Please design the upright piece that couples a sifter to a tractor's lift. Two stand side by side, joined by a 30 × 30 mm tube; 300 a year.

Measure from the lower lift pivot, rearward and up:
- lower pivot (0, 0) and upper pivot (0, 215), both with pressed-in bushes of 23 mm outside diameter and 10 mm seat length;
- joining tube, centre (10, 62);
- locking rod, 20 mm diameter, at (2, 114), pushed through by hand;
- the sifter's cross bar, 25 mm diameter, at (0, 302). The piece comes up from below to pick it up, and must find it when a little off.

Each piece carries 1.3 kN down and 3.2 kN rearward at the bar, and up to 2 kN fore and aft at the rod. Crews couple up on the beach, with sand on everything.

Everything lies in one plane, so this is a laser-cut plate. The bush seats call for 10 mm thickness, and the hook's load for S355. The two seats are reamed in line once the pair is welded, because welding would pull finished holes out of line. The laser cuts them at 22 mm, which leaves the reamer 0.5 mm all round; cut at the finished 23 mm, they would leave it nothing.

The plate is 60 mm wide, which leaves 18.5 mm each side of a bush. Its top is an open cradle, so the bar drops in as the lift rises. The cradle's radius is 12.75 mm, a quarter of a millimetre over the bar, and its mouth widens by 5 mm each side to catch a bar that is slightly off.

The rear horn takes the 3.2 kN pull. It is 17.25 mm wide beside the bar, and with 12.5 mm of lever it sees about 81 MPa. The rod's hole is 21 mm, so that a sandy 20 mm rod still goes in by hand.

The part in CadQuery (millimetres):

```python
"""Hitch plate. Hooks under the sifter's cross bar; the locking rod goes through it lower down.

y runs rearward and z up from the tractor's origin, so the lower pivot lies at y 1054.03, z 217.99. x = 0 is the middle of the thickness.
"""

import math
import cadquery as cq

BUSH = (20, 23, 11.5, 30, 1.5)  # bore, outside, length, flange, flange thickness
REAM_STOCK = 1  # on the diameter of the bush seats, which are reamed in line to 23 once the pair is welded
LIFT_PIVOT = (735, 495)
LIFT_SPACING = 215
LIFT_L = 325
LIFT_POSE = -11
LINK_PIVOT = (LIFT_PIVOT[0], LIFT_PIVOT[1] - LIFT_SPACING)
HITCH_T = 10
HITCH_Y = (1024, 1084)
HOOK_BAR = (1054, 520)
HOOK_BAR_D = 25
DOCK_ROD = (1056, 332)
DOCK_HOLE = 21


def polar(centre, length, angle):
    return centre[0] + length * math.cos(math.radians(angle)), centre[1] + length * math.sin(math.radians(angle))


def holes(d, points):
    return cq.Workplane("YZ").pushPoints(points).circle(d / 2).extrude(HITCH_T, both=True)


LIFT_EYE, LINK_EYE = polar(LIFT_PIVOT, LIFT_L, LIFT_POSE), polar(LINK_PIVOT, LIFT_L, LIFT_POSE)

front, rear = HITCH_Y
y, z = HOOK_BAR
r = HOOK_BAR_D / 2 + 0.25
plate = (
    cq.Workplane("YZ")
    .polyline([
        (front, LINK_EYE[1] - 30),
        (rear, LINK_EYE[1] - 30),
        (rear, z + 20),
        (y + r + 5, z + 20),
        (y + r, z),
        (y - r, z),
        (y - r - 5, z + 20),
        (front, z + 20),
    ])
    .close()
    .extrude(HITCH_T / 2, both=True)
    .edges("|X and <Z").fillet(25)
    .edges("(|X and >Z) exc (<Y or >Y)").fillet(2)
    .edges("(|X and >Z) and (<Y or >Y)").fillet(4)
)

result = (
    plate
    .cut(holes(2 * r, [(y, z + 0.25)]))
    .cut(holes(BUSH[1] - REAM_STOCK, [LIFT_EYE, LINK_EYE]))
    .cut(holes(DOCK_HOLE, [DOCK_ROD]))
)
```
